A small radial blower pushes air into the robot's mist chamber. It stands with its mouth over an opening in the chamber's hood and needs something behind it to hold it there. Datum: hood top z = 0, the blower's rear face y = 0, y rearward, x from the hood's centre line. The blower weighs 55 g; its ears, 4 mm thick with holes for M4, end on that face at (x, z) = (30, 54) and (−14, 10). The hood has M3 screws into threads at (x, y) = (±30, 18), whose clamping can be shared. The case wall stands at y = 29 and its lid at z = 61.5. The air is damp with disinfectant, and the robot jolts over door sills. One per robot, 120 a year.

The screws to use lie in two planes at right angles, so an angle does the job: 76 mm long, with a 25 mm foot on the hood and a web 59 mm high behind the blower. Both stay inside the case, by 4 mm at the wall and 2.5 mm at the lid.

A 55 g blower hardly loads 2 mm sheet, even on a jolt. The thickness is set by the M3 nuts pressed into the web, which need metal to grip; with them the blower is screwed on from the front, and nobody has to hold a nut against the case wall. The lower nut sits at z = 10, just clear of the bend. The upper one, at z = 54, is only 5 mm from the web's top edge, where an M4 nut, the size the ears are made for, needs about 7 mm; pressed in there, it would bulge the edge and lose its grip. The lid leaves no room for a higher web, so both holes are 4.2 mm, for M3 nuts, which need 4.8 mm. M3 screws with washers hold the blower's ears.

I choose 304 because a thin zinc plating wouldn't last in this damp. The nuts must then be the hardened stainless kind made for stainless sheet, as ordinary ones don't bite into 304. The blank is laser-cut, bent once and drilled. Two 3.4 mm holes in the foot share the hood's screws.

CAD program (build123d, mm):

```python
"""Blower bracket."""

from build123d import *

CLEAR = {3: 3.4, 4: 4.5, 5: 5.5, 6: 6.6}
CLINCH = {3: 4.2, 4: 5.4, 5: 6.4}  # holes for self-clinching nuts


def four(x, y):
    return [(x, y), (-x, y), (-x, -y), (x, -y)]


def pair(x, y):
    return [(x, y), (-x, y)]


BRACKET_T = 2
CHAMBER_V = 26
HOOD_SCREWS = [(x, CHAMBER_V + y) for x, y in four(30, 88) + pair(78, 0)]
BLOWER_AT = (22, 82)
BLOWER = (54, 28)
BLOWER_AXIS = (-14, 32)
BLOWER_EAR = 22
BLOWER_BRACKET = (76, 25, 59)


def bent(points, t):
    """The section of a sheet that is bent along these middle-line corners, with an inside radius of one thickness."""
    with BuildSketch(mode=Mode.PRIVATE) as section:
        with BuildLine() as middle:
            FilletPolyline(*points, radius=1.5 * t)
        start = middle.wire()
        across = (start % 0).cross(Vector(0, 0, 1)) * (t / 2)
        add(Shell.sweep(Edge.make_line(start @ 0 - across, start @ 0 + across), start).faces())
    return section.sketch


BLOWER_EARS = [(BLOWER_AXIS[0] + s * BLOWER_EAR, BLOWER_AXIS[1] + s * BLOWER_EAR) for s in (1, -1)]
BLOWER_BACK = BLOWER_AT[1] + BLOWER[1] / 2
BRACKET_EARS, BRACKET_FEET = [(BLOWER_AT[0] + u, z) for u, z in BLOWER_EARS], [(u, v - BLOWER_BACK) for u, v in HOOD_SCREWS[:2]]

half, (length, foot, high) = BRACKET_T / 2, BLOWER_BRACKET
with BuildPart() as angle:
    with BuildSketch(Plane.YZ):
        add(bent([(foot, half), (half, half), (half, high)], BRACKET_T))
    extrude(amount=length / 2, both=True)
    with Locations(*BRACKET_FEET):
        Hole(CLEAR[3] / 2)
    with BuildSketch(Plane.XZ):
        with Locations(*BRACKET_EARS):
            Circle(CLINCH[3] / 2)  # an M4 nut would sit too near the top edge
    extrude(amount=-BRACKET_T, mode=Mode.SUBTRACT)

result = angle.part
```
